Inside the tail of a bowed instrument, this block anchors all the strings and joins ribs, back and top. Take as datum the rib's outer face on the centre line, at the back's inner surface: the top's underside is 50.5 mm up, and the ribs, 1.3 mm thick, run flat for 17 mm each way, then curve at 110 mm radius, with 2 mm linings starting 24 mm along. An end button enters 33.5 mm up, 7 mm across at the datum face, tapering 1:30 and bearing to 14 mm deep; it is pulled upward with 385 N, 1.4 mm outside the rib. Two 3.1 mm pins enter 25.5 mm up and 10 mm either side, pulled up with at most 120 N each, and a saddle's tenon, 24 x 3.5 mm, comes down 8 mm from the top, between 4.5 and 8 mm in from the datum face. We build 12 a year.

The button decides the material. It bears on 12.7 mm of block, and its pull acts 2.7 mm outside the block's face. The mean pressure is 385 / (7 x 12.7) = 4.3 MPa, and tilting adds about 19 MPa at the edge. Maple with upright grain takes this on its end grain and holds the driven pins well.

The block is routed, 13.7 mm thick in the middle. Its inner face curves away to 4 mm at the ends, so wood stands where the holes are and the weight goes elsewhere.

The tenon's pocket is 0.05 mm larger all round for glue and 8.5 mm deep, so the tenon cannot bottom. That leaves 5 mm of wood above the button's hole. The pin holes are 3 mm, a drive fit, and go right through.

The part in CadQuery (millimetres):

```python
"""Tail block.

x runs from the neck joint toward the tail and z up from the outside of the back;
the brief's datum is at x = 408, y = 0, z = 2.5.
"""

import math
import cadquery as cq

BODY_L = 408
BODY_H = 56
TOP_T = 3
BACK_T = 2.5
RIB_T = 1.3
RIB_TOP = BODY_H - TOP_T
TAIL_FLAT, TAIL_R = 17, 110  # half the flat at the tail, and the bend after it
LINING_T = 2
TAIL_BLOCK_L, TAIL_BLOCK_RUN = 15, 24  # runs are along the rib
SADDLE_L = 8
TENON_T, TENON_W, TENON_H = 3.5, 24, 8  # under the saddle, in the tail block
BUTTON_Z = 36
BUTTON_SHANK = 7
HITCH_Y = 10
HITCH_Z = 28
HITCH_D = 3
GLUE = 0.05
PEG_TAPER = 1 / 30


def along(s, inset=0):
    """The point inset from the outline at s along the bend from the middle of the tail."""
    angle = (s - TAIL_FLAT) / TAIL_R
    radius = TAIL_R - inset
    return BODY_L - TAIL_R + radius * math.cos(angle), TAIL_FLAT + radius * math.sin(angle)


def mirrored(point):
    return point[0], -point[1]


def block_plan():
    """The tail block between the ribs, from lining to lining."""
    start = along(TAIL_FLAT, RIB_T)
    middle = along((TAIL_FLAT + TAIL_BLOCK_RUN) / 2, RIB_T)
    end = along(TAIL_BLOCK_RUN, RIB_T)
    corner = along(TAIL_BLOCK_RUN, RIB_T + 2 * LINING_T)
    return (
        cq.Workplane("XY", origin=(0, 0, BACK_T))
        .moveTo(*mirrored(start))
        .lineTo(*start)
        .threePointArc(middle, end)
        .lineTo(*corner)
        .threePointArc((BODY_L - TAIL_BLOCK_L, 0), mirrored(corner))
        .lineTo(*mirrored(end))
        .threePointArc(mirrored(middle), mirrored(start))
        .close()
    )


def tenon_plan(gap=0):
    return (
        cq.Workplane("XY", origin=(0, 0, RIB_TOP))
        .center(BODY_L - SADDLE_L + TENON_T / 2, 0)
        .slot2D(TENON_W + 2 * gap, TENON_T + 2 * gap, 90)
    )


def button_d(depth):
    return BUTTON_SHANK - depth * PEG_TAPER


hitch_holes = (
    cq.Workplane("YZ", origin=(BODY_L, 0, 0))
    .pushPoints([(y, HITCH_Z) for y in (-HITCH_Y, HITCH_Y)])
    .circle(HITCH_D / 2)
    .extrude(-2 * TAIL_BLOCK_L)
)
button_hole = cq.Workplane(obj=cq.Solid.makeCone(
    button_d(TAIL_BLOCK_L + 1) / 2,
    button_d(0) / 2,
    TAIL_BLOCK_L + 1,
    pnt=cq.Vector(BODY_L - TAIL_BLOCK_L - 1, 0, BUTTON_Z),
    dir=cq.Vector(1, 0, 0),
))

result = (
    block_plan()
    .extrude(RIB_TOP - BACK_T)
    .cut(tenon_plan(GLUE).extrude(-TENON_H - 0.5))
    .cut(hitch_holes)
    .cut(button_hole)
)
```
